Fasten pairs of spring leaves to two steel parts of a clutch, at twelve places per unit: 600,000 pieces a year.

At every place the stack, from the leaf side, is two 0.6 mm leaves and then a 2 mm steel floor, all with 5.2 mm holes. The floor is the bottom of a 9 mm counterbore. The shallower counterbores are 2.6 mm deep and a bearing closes them afterwards, so nothing may stand out of them.

On the leaf side there are 6 mm of free height. A turning sleeve passes 5.97 mm from the hole's centre, so keep inside that. The leaves bend from the edge of whatever clamps them, and their spring rate was worked out for a clamped circle of 9.5 mm.

The joint takes 833 N in shear at worst, reversing lightly at each braking. It must not loosen, and is never taken apart. Expect damp.

A solid rivet fills its hole when upset, which a joint with reversing load needs. It is headed in one blow from C10C, soft enough to upset cold, then tumbled and zinc plated.

The 5 mm shank carries 833 / 19.6 = 42 MPa in shear. It grips 3.2 mm: two leaves and the floor.

The head goes on the leaf side. It is 9.5 mm across, as the leaves' free length requires, and passes the sleeve with 1.2 mm to spare. It is 1.7 mm high with a well-rounded edge.

The tail is upset inside the counterbore to 7.5 mm across and 1.6 mm high. That leaves 0.75 mm all round and ends 1 mm below the bearing. By volume it needs 1.6 × (7.5/5)² = 3.6 mm of straight shank, and filling the 5.2 mm holes takes 3.2 × ((5.2/5)² − 1) = 0.26 mm more: 3.86 mm beyond the floor before upsetting.

The model, in OpenSCAD:

```openscad
// Rivet.

$fn = 96;

LEAF_T = 0.6;
PACK = 2;
RIVET_D = 5;
RIVET_HEAD = 9.5;
RIVET_HEAD_H = 1.7;
RIVET_EDGE = 1.4;
FLOOR_T = 2;  // the steel under each rivet's tail
TAIL_D = 7.5;  // the tail
TAIL_H = 1.6;
upset = true;

grip = PACK * LEAF_T + FLOOR_T;
tail = upset ? TAIL_D : RIVET_D;
tail_h = TAIL_H * pow(TAIL_D / tail, 2);
eps = 0.01;

module head() {
    rotate_extrude()
        polygon([
            [0, 0],
            [RIVET_HEAD / 2, 0],
            for (a = [0 : 3.75 : 90]) [
                RIVET_HEAD / 2 - RIVET_EDGE + RIVET_EDGE * cos(a),
                RIVET_HEAD_H - RIVET_EDGE + RIVET_EDGE * sin(a)
            ],
            [0, RIVET_HEAD_H]
        ]);
}

union() {
    head();

    // upsetting also swells the shank to fill its holes; with upset = false,
    // the 0.26 mm of extra length that this takes is not drawn
    translate([0, 0, -grip - eps])
        cylinder(d = RIVET_D, h = grip + 2 * eps);

    translate([0, 0, -grip - tail_h])
        cylinder(d = tail, h = tail_h);
}
```
